Background: both front castors of a serving robot hang on a channel-shaped arm, which rocks about a fixed block so that they share their load. The pin is that hinge.

- The arm has two walls, each 3 mm thick and 80 mm apart inside, with reamed 8 mm holes in line.
- The block between them is 79 mm long, with an 8 mm reamed bore.
- The pin carries 340 N across its axis in service and 600 N at worst. The castors swivel, so this load can lie 30 mm off the middle of its length.
- The arm rocks 1.5 degrees each way, slowly, all day.
- The pin must not wander out, yet must come out for service with hand tools.
- It works near the floor, where mopping leaves damp, and gets no grease.
- Sixty are needed a year.

Strength hardly matters here. With the load 30 mm off the middle, one wall takes 600 x 71.5 / 83 = 517 N; over 49.5 mm² that is 10 MPa in shear. Pressure in that thin wall is 517 / (3 x 7.94) = 22 MPa, modest for such a small, slow movement. So the choice is about fit, damp and little work.

I take bright stainless bar of 7.94 mm, which runs in 8 mm reamed holes with 0.06 mm of play and needs no turning on its length. Only the ends are worked: faced, chamfered 0.5 mm and grooved for E-clips.

The grooves have a 6 mm floor and are 0.75 mm wide for a 0.7 mm clip. Their inner faces lie 86.8 mm apart. The arm measures 86 mm over its walls, so 0.8 mm is left and the clips never pinch it. Beyond each groove 2.25 mm of bar, chamfer included, holds the clip, for a length of 92.8 mm.

CAD program (FreeCAD, mm):

```python
"""Pivot pin."""

import FreeCAD as App
import Part
from FreeCAD import Vector

SIDES = (1, -1)  # the pin's two ends, along z
SWING_T = 3
SWING_INSIDE = 80
PIN_D, PIN_SHANK, PIN_GROOVE, PIN_CLIP, PIN_END = 8, 7.94, 6, 0.7, 3  # 5/16 inch bright bar, grooves for DIN 6799 6
PIN_SLOT = PIN_CLIP + 0.05
PIN_GRIP = SWING_INSIDE + 2 * SWING_T + 0.8
PIN_LONG = PIN_GRIP + 2 * PIN_END

pin = Part.makeCylinder(PIN_SHANK / 2, PIN_LONG, Vector(0, 0, -PIN_LONG / 2))
pin = pin.makeChamfer(0.5, [e for e in pin.Edges if isinstance(e.Curve, Part.Circle)])
for end in SIDES:
    base = Vector(0, 0, end * (PIN_GRIP + PIN_SLOT) / 2 - PIN_SLOT / 2)
    ring = Part.makeCylinder(PIN_D, PIN_SLOT, base).cut(Part.makeCylinder(PIN_GROOVE / 2, PIN_SLOT, base))
    pin = pin.cut(ring)

result = pin
Part.show(result)
```
